A status lamp on the motor controller must be seen from the ground, through the side of a drone's round motor pod. This part covers the lamp. Positions count from the pod's upright axis.

- Pod wall: 77 mm outside diameter, 2.2 mm thick, made in two halves. A round 12.1 mm window lies across their seam.
- The lamp sits 31.5 mm out and shines outward. The edge of its round board is at 34 mm.
- It must not fall outward if its fixing fails.
- Visible from the side as well as from straight ahead.
- Sun, stones and handling; -10 to 40 °C.
- Yearly need: 1,200.

I choose clear polycarbonate in a UV-stabilised grade, because the lens stands proud where it gets knocked, and plain polycarbonate yellows and turns brittle in the sun. It is injection moulded.

The lens is a hollow dome 12 mm across and 7 mm long. It passes the window and ends 42.5 mm from the axis, 4 mm outside the pod. A plain clear dome can't be seen well from the side: it doesn't scatter the light, and beyond about 40° from straight ahead the pod's wall hides the lamp. So the whole hollow is frosted, by a fine matt finish on the mould's core, and the dome itself glows. The hollow ends 41 mm from the axis, 2.5 mm outside the pod, so its frosted end shows from the side. This takes some light from straight ahead, where the lamp is brightest. A 4 mm radius rounds its nose. Walls of about 1.5 mm all round help it to cool evenly, and 1° of draft frees it from the mould. The matt is kept to about 1 µm Ra, because a coarser one would drag on the core at that draft.

Behind the window a flange 14.5 mm across and 1 mm thick is too big to pass, so the lens can't fall outward. The flange ends 34.5 mm from the axis, which leaves 0.5 mm to the board. The lens goes in before the pod's halves close and is bonded to one of them.

The part in build123d (millimetres):

```python
"""Lamp lens. z = 0 is the flange's outer face, 35.5 mm from the pod's axis; the nose points outward, along -z."""

import math
from build123d import *

LENS_D = 12
LENS_H = 7
LENS_FLANGE = (14.5, 1)
LENS_WALL = 1.5
LENS_DOME = 4
UP = (Align.CENTER, Align.CENTER, Align.MIN)


def lean(height, draft):
    return abs(height) * math.tan(math.radians(draft))


def spun(profile):
    """A solid of revolution about z from its (radius, z) corners."""
    with BuildPart(mode=Mode.PRIVATE) as body:
        with BuildSketch(Plane.XZ):
            Polygon(*profile, align=None)
        revolve(axis=Axis.Z)
    return body.part


def pegs(points, d, start, end, plane=Plane.XY, draft=0):
    """Round bosses, or the holes to take away, from start to end along the plane's normal; draft narrows them toward the end."""
    peg = spun([(0, start), (d / 2, start), (d / 2 - lean(end - start, draft), end), (0, end)])
    return [plane.location * Pos(x, y) * peg for x, y in points]


def lens_dome(wall, back):
    with BuildPart(mode=Mode.PRIVATE) as dome:
        add(pegs([(0, 0)], LENS_D - 2 * wall, back, wall - LENS_H, draft=1))
        fillet(dome.edges().filter_by(GeomType.CIRCLE).sort_by(Axis.Z)[0], LENS_DOME - wall)
    return dome.part


rim, back = LENS_FLANGE
with BuildPart() as lens:
    Cylinder(rim / 2, back, align=UP)
    add(lens_dome(0, 0))
    add(lens_dome(LENS_WALL, back), mode=Mode.SUBTRACT)  # frosted all over by the mould's matt core

result = lens.part
```
